This part closes a robot's battery well from below and carries the battery. It is taken off for each battery change.

- Datum: centre of the battery's underside, 40 mm above the ground.
- The battery measures 170 (x) × 240 (y) mm and weighs 12 kg; count double for shocks.
- Its plug sits on top, so the battery may not sink more than 1 mm.
- Four threaded M5 ears, with their undersides level with the battery's, lie at x = ±73, y = ±133. Screws go in from below.
- Nothing may hang lower than 30 mm above the ground.
- Water from wet floors gets in and must not stand under the battery.
- 1,000 a year.

A flat plate does this job: 178 × 286 mm of S235, laser-cut without a fold and powder coated against the wet. It covers the battery and the four ears.

The sag settles the thickness. The plate spans 266 mm between its screw rows and carries 235 N with shocks. At 3 mm it sags about 0.7 mm; at 2 mm it would be 2.3 mm, past the 1 mm that the plug allows. Bending stress is only about 32 MPa.

The plate's underside lies 37 mm above the ground and its button-head screws reach down to about 34, inside the limit.

Four 5.5 mm holes match the ears. Four 10 mm drains at x = ±60, y = ±90 let water out from under the battery. The 6 mm corner radii spare the hands of whoever holds the plate up.

CAD program (CadQuery, mm):

```python
"""Battery floor. The origin lies on the ground; the brief's datum, the centre of the battery's underside, is at (60, 0, 40)."""

import cadquery as cq

THICK = 3
BATTERY_X = 60
BATTERY_Z = 40
BATTERY = (170, 240, 175)
EAR_Y = 133
CLEAR = {3: 3.4, 4: 4.5, 5: 5.5, 6: 6.6}  # ISO 273 clearance holes

floor = cq.Workplane("XY", origin=(BATTERY_X, 0, BATTERY_Z - THICK))

result = (
    floor.rect(BATTERY[0] + 8, 2 * EAR_Y + 20)
    .extrude(THICK)
    .edges("|Z")
    .fillet(6)
    .cut(floor.rarray(2 * 73, 2 * EAR_Y, 2, 2).circle(CLEAR[5] / 2).extrude(THICK))
    .cut(floor.rarray(2 * 60, 2 * 90, 2, 2).circle(10 / 2).extrude(THICK))  # drains
)
```
